A small quadcopter stands on four of these. Each holds one motor upright at the end of an arm of the circuit board. Sizes in mm, from the motor's axis and the floor.

- Motor: can 6 across and 15 long, lower face 2.6 up. Two 0.5 wires leave that face downward, 1.45 either side of the axis, and need a bend radius of 1.5. Twisted to 1.0 across, they run inward under the arm.
- Arm: 2.1 wide, 1.6 thick, underside 6.4 up. Its end is 3.7 from the axis; it is straight as far as 23. Centred at 14, both edges have a seat 1.6 long and 0.06 deep.
- Board thickness varies, yet the motor mustn't rock or slide.
- Thrust 0.11 N upward, torque 0.55 mN m, falls from 1 m.
- The owner must be able to change motor and mount by hand.
- 24,000 a year, from a cheap, simple tool.

Press fits that hold for years strain the plastic for years, so I mould this in clarified polypropylene; polycarbonate could craze.

The motor drops into an 8 mm cup, down to a ledge at 2.6 mm, with room for the wires to turn below. A slot toward the arm lets the wires out and makes the cup a collet. Three undrafted ribs on a 5.84 mm circle grip the can. The slot's lips stop the arm 0.7 mm short of it.

A closed tunnel would need a slide in the tool. Instead, two bridges cross above the arm and three below, at different places, and the mould parts at the tunnel's floor.

The middle lower bridge is slit into a clip. Its jaws slope at 25 degrees from upright and stand 0.22 mm tight on each side of the seat, so they push the arm up against the upper bridges even when the board is thin. Ramps of 20 degrees lead the lifted arm under those bridges. The slit is moulded 0.8 mm wide, but a 1.6 mm thick arm spreads it to at least 0.8 + 2 x 0.22 = 1.24 mm, so the twisted wires can sag into it. The unslit lower bridges on either side carry them.

The part in build123d (millimetres):

```python
"""Motor mount."""

import math
from build123d import *

BOARD_Z, BOARD_T = 6.4, 1.6
BOARD_TOP = BOARD_Z + BOARD_T
MOTOR_D = 6
MOTOR_Z = 2.6
ARM_W = 2.1
ARM_STOP = 3.7  # from the motor's axis to the lips of the mount, which stop the arm's end short of the can
SEAT_AT = 14
SEAT_DEPTH = 0.06
CUP_D, CUP_H, CUP_BORE, CUP_HOLE_D = 8, 10.6, MOTOR_D + 0.06, 5.2
CUP_FOOT_R, CUP_RIM_R, CUP_LEAD_IN, TIE_R = 0.6, 0.3, 0.3, 0.8
SLOT_W = 1.0  # between the collet's jaws, for the two wires
RIB_R, RIB_BITE = 0.4, 0.08  # only the ribs touch the can; the jaws spring back between them
CUP_RIBS, CUP_RIB_L = (0, 105, -105), 6.6
CLIP_BITE, CLIP_ANGLE, CLIP_L = 0.22, 25, 1.2  # sideways, each half; from upright; along the arm
CLIP_REACH = ARM_W / 2 - SEAT_DEPTH - CLIP_BITE
DRAFT, SHUT_OFF = 0.6, 4
TUNNEL_W, TUNNEL_FLOOR, TUNNEL_R = ARM_W + 0.2, BOARD_Z - 0.15, 0.1  # room for a wide arm and a thick board
WALL, CHANNEL_L, CHANNEL_Z0 = 0.9, 23.2, 5.8
CHANNEL_W, CHANNEL_Z1 = TUNNEL_W + 2 * WALL, BOARD_TOP + WALL
FLARE_FROM, FLARE_W, FLARE_R, NOSE_L, NOSE_DROP = 6.2, 5.9, 20, 3, 1.1
UPPER_BRIDGES, WINDOW_R = ((7.8, 11.9), (16.1, 20.0)), 0.5
RAMP_L, RAMP_ANGLE = 1.1, 20  # under each upper bridge: leads in the arm's end, which the clip lifts on its way
LOWER_BRIDGES = ((5.6, 7.5), (12.6, 15.4), (20.3, CHANNEL_L))
KEEL_Z, KEEL_W, GROOVE_W, GROOVE_Z0 = 4.0, 2.6, 1.2, 5.2  # wire way under the arm
SLIT_W = 0.8  # between the halves of the clip, as moulded; the arm spreads it wider than the twisted pair, which the other lower bridges carry
WIRE_D = 0.5
ON_FLOOR = (Align.CENTER, Align.CENTER, Align.MIN)


def lean(height, angle=DRAFT):
    return height * math.tan(math.radians(angle))


def cup_slot(reach):
    """The slot toward the arm, which makes a collet of the cup. It is narrowest ahead of the arm's end, where its lips are the stop."""
    with BuildSketch(Plane.YZ) as section:
        Polygon((SLOT_W / 2 + lean(TUNNEL_FLOOR, SHUT_OFF), 0), (SLOT_W / 2, TUNNEL_FLOOR), (SLOT_W / 2 + lean(BOARD_T), BOARD_TOP), (TUNNEL_W / 2, BOARD_TOP),
                (TUNNEL_W / 2 + lean(CUP_H - BOARD_TOP), CUP_H), (0, CUP_H), (0, 0), align=None)
        mirror(about=Plane.YZ)
    return extrude(section.sketch, amount=reach, dir=(-1, 0, 0), mode=Mode.PRIVATE)


def groove_section():
    with BuildSketch(Plane.YZ) as section:
        with Locations((0, GROOVE_Z0)):
            Rectangle(GROOVE_W, TUNNEL_FLOOR - GROOVE_Z0, align=(Align.CENTER, Align.MIN))
        fillet(section.vertices().group_by(Axis.Y)[0], WIRE_D)
    return section.sketch


def clip_section(x, reach):
    """A triangle across the tunnel's lower corner, whose ends lie in wall and floor; its face passes the arm's underside at reach from the middle."""
    below, above = BOARD_Z - TUNNEL_FLOOR + 0.1, 0.9
    foot, head = reach - lean(below, CLIP_ANGLE), reach + lean(above, CLIP_ANGLE)
    return Face(Wire.make_polygon([(x, foot, BOARD_Z - below), (x, head, BOARD_Z + above), (x, head, BOARD_Z - below)]))


def windows(bridges, rounded, radius):
    """The gaps between a row of bridges, counted from the cup; one of them has round corners."""
    stops = (0, *[x for bridge in bridges for x in bridge], CHANNEL_L + 1)
    with BuildSketch(Plane.XY.offset(TUNNEL_FLOOR)) as gaps:
        for k, (start, end) in enumerate(zip(stops[::2], stops[1::2])):
            with Locations((-(start + end) / 2, 0)):
                if k == rounded:
                    RectangleRounded(end - start, TUNNEL_W, radius)
                else:
                    Rectangle(end - start, TUNNEL_W)
    return gaps.sketch


slot, groove = cup_slot(CUP_D / 2 + 0.5), groove_section()
# the upper bridges are the clip's spring, and the first lower one ties the collet's jaws, so their corners are round
upper_windows, lower_windows = windows(UPPER_BRIDGES, 1, WINDOW_R), windows(LOWER_BRIDGES, 0, TIE_R)
(first, last), clear = LOWER_BRIDGES[1], ARM_W / 2 + 0.05
clip = [clip_section(-x, reach) for x, reach in ((first, clear), (SEAT_AT - CLIP_L / 2, CLIP_REACH), (SEAT_AT + CLIP_L / 2, CLIP_REACH), (last, clear))]
with BuildSketch(Plane.YZ) as tunnel:
    with Locations((0, TUNNEL_FLOOR)):
        Rectangle(TUNNEL_W, BOARD_TOP - TUNNEL_FLOOR, align=(Align.CENTER, Align.MIN))
    fillet(tunnel.vertices().group_by(Axis.Y)[-1], TUNNEL_R)
with BuildPart() as mount:
    # channel, flared toward the cup and drafted both ways from the tunnel's floor
    with BuildSketch(Plane.XY.offset(TUNNEL_FLOOR), mode=Mode.PRIVATE) as plan:
        Polygon((-CHANNEL_L, -CHANNEL_W / 2), (-FLARE_FROM, -CHANNEL_W / 2), (-2, -FLARE_W / 2), (-2, FLARE_W / 2), (-FLARE_FROM, CHANNEL_W / 2),
                (-CHANNEL_L, CHANNEL_W / 2), align=None)
        fillet(plan.vertices().group_by(Axis.X)[1], FLARE_R)
    extrude(plan.sketch, amount=CHANNEL_Z1 - TUNNEL_FLOOR, taper=2 * DRAFT)
    extrude(plan.sketch, amount=CHANNEL_Z0 - TUNNEL_FLOOR, taper=2 * DRAFT)
    with BuildSketch(Plane.XZ):
        Polygon((-CHANNEL_L, CHANNEL_Z1 - NOSE_DROP), (-CHANNEL_L + NOSE_L, CHANNEL_Z1), (-CHANNEL_L, CHANNEL_Z1), align=None)
    extrude(amount=CHANNEL_W, both=True, mode=Mode.SUBTRACT)
    fillet([e for e in mount.edges() if abs(e.center().Y) > 1 and e.center().Z > BOARD_TOP], CUP_RIM_R)
    # keels under the lower bridges
    for start, end in LOWER_BRIDGES:
        with BuildSketch(Plane.YZ.offset(-start)):
            Polygon((-KEEL_W / 2, KEEL_Z), (KEEL_W / 2, KEEL_Z), (CHANNEL_W / 2 - 0.3, CHANNEL_Z0), (-CHANNEL_W / 2 + 0.3, CHANNEL_Z0), align=None)
        extrude(amount=start - end + lean(TUNNEL_FLOOR - CHANNEL_Z0, 2 * DRAFT) * (end == CHANNEL_L))
    # tunnel for the arm: each window lies over or under a bridge, so the mould needs no slide
    extrude(tunnel.sketch, amount=CHANNEL_L, dir=(-1, 0, 0), mode=Mode.SUBTRACT)
    extrude(upper_windows, amount=CHANNEL_Z1 - TUNNEL_FLOOR, dir=(0, 0, 1), mode=Mode.SUBTRACT)
    extrude(lower_windows, amount=TUNNEL_FLOOR - KEEL_Z, dir=(0, 0, -1), mode=Mode.SUBTRACT)
    # ramps under the upper bridges, which run out in the windows
    for _, end in UPPER_BRIDGES:
        extrude(Pos(RAMP_L - end, 0, 0) * tunnel.sketch, amount=2 * RAMP_L, dir=Vector(-1, 0, 0).rotate(Axis.Y, RAMP_ANGLE), mode=Mode.SUBTRACT)
    # clip and wire way
    jaw = loft(clip, ruled=True)
    mirror(jaw, about=Plane.XZ)
    extrude(groove, amount=CHANNEL_L, dir=(-1, 0, 0), mode=Mode.SUBTRACT)
    with Locations((-SEAT_AT, 0, KEEL_Z)):
        Box(last - first, SLIT_W, TUNNEL_FLOOR - KEEL_Z, align=ON_FLOOR, mode=Mode.SUBTRACT)
    # lead-in for the arm
    with BuildSketch(Plane.XY.offset(TUNNEL_FLOOR)):
        Polygon((-CHANNEL_L, -TUNNEL_W / 2 - 0.2), (-CHANNEL_L + 1, -TUNNEL_W / 2), (-CHANNEL_L + 1, TUNNEL_W / 2),
                (-CHANNEL_L, TUNNEL_W / 2 + 0.2), align=None)
    extrude(amount=CHANNEL_Z1 - TUNNEL_FLOOR, mode=Mode.SUBTRACT)
    # cup
    with BuildSketch(Plane.XZ) as cup:
        Polygon((0, 0), (CUP_D / 2 - lean(TUNNEL_FLOOR), 0), (CUP_D / 2, TUNNEL_FLOOR), (CUP_D / 2 - lean(CUP_H - TUNNEL_FLOOR), CUP_H), (0, CUP_H), align=None)
        fillet(cup.vertices().group_by(Axis.Y)[0].sort_by(Axis.X)[-1], CUP_FOOT_R)
        fillet(cup.vertices().group_by(Axis.Y)[-1].sort_by(Axis.X)[-1], CUP_RIM_R)
    revolve(axis=Axis.Z)
    # drafted bore; the motor stops on a ledge, with room for its wires below
    mouth = CUP_BORE / 2 + lean(CUP_H - MOTOR_Z)
    with BuildSketch(Plane.XZ):
        Polygon((0, 0), (CUP_HOLE_D / 2 - lean(MOTOR_Z, 2), 0), (CUP_HOLE_D / 2, MOTOR_Z), (CUP_BORE / 2, MOTOR_Z),
                (mouth, CUP_H - CUP_LEAD_IN), (mouth + CUP_LEAD_IN, CUP_H), (0, CUP_H), align=None)
    revolve(axis=Axis.Z, mode=Mode.SUBTRACT)
    add(slot, mode=Mode.SUBTRACT)
    # room for the arm's end, up to the lips
    with Locations((-ARM_STOP, 0, TUNNEL_FLOOR)):
        Box(1, TUNNEL_W, BOARD_TOP - TUNNEL_FLOOR, align=(Align.MAX, Align.CENTER, Align.MIN), mode=Mode.SUBTRACT)
    # ribs, without draft; they run out in a cone that leads the can in
    with Locations(*[Rot(0, 0, angle) * Pos(MOTOR_D / 2 - RIB_BITE + RIB_R, 0, MOTOR_Z) for angle in CUP_RIBS]):
        Cylinder(RIB_R, CUP_RIB_L, align=ON_FLOOR)
        with Locations((0, 0, CUP_RIB_L)):
            Cone(RIB_R, RIB_R / 4, 1, align=ON_FLOOR)

result = mount.part
```
